An amber marker lamp shines through each front corner of a patrol robot's body. The light leaves by a round-ended slot, 34 by 7 mm, in a flat painted aluminium panel 2 mm thick, and a potted amber LED module of 0.7 W sits behind it. Toward the robot's rear the flat ends at a sloping fold: measured along the slot from its middle, 21.7 mm away at 6.5 mm above the middle, and 32.6 mm away at 6.5 mm below. The part covers the slot from outside, tints and passes the light, and keeps out rain, washing water and grit. It sees sunlight and air from 0 to 40 °C, and nothing presses on it but a cleaning cloth. One goes on each side, and the two sides may share one shape; 200 a year.

The panel is flat, so a flat pane does the job and needs no mould. It is cut by laser from 2 mm tinted acrylic, which stands sunlight and leaves the cutter with a clear edge.

It is bonded to the paint round the slot, so its size follows from the bond. At 13 mm high it overlaps the 7 mm slot by 3 mm above and below, and at least 4 mm at the ends. One end is slanted, for the fold: the pane is 48.5 mm long on one edge and 42 on the other. The long edge lies below, where the flat reaches further back; on top, its corner would run 3.6 mm past the flat and stand off the fold. Measured along the slot, the slanted end stops 0.7 mm short of the fold at the top edge and 5.1 mm short at the bottom. The corners have 1 mm radii, so that a cloth doesn't catch on them.

Both faces are alike, so the same pane turned over fits the other side.

The model, in CadQuery:

```python
"""Front lens."""

import cadquery as cq

# The seat's y points down, so the long edge, at +y, lies below
AMBER_FRONT = [(-21, -6.5), (21, -6.5), (21, 6.5), (-27.5, 6.5)]
AMBER_T = 2

result = cq.Workplane("XY").polyline(AMBER_FRONT).close().extrude(AMBER_T).edges("|Z").fillet(1)
```
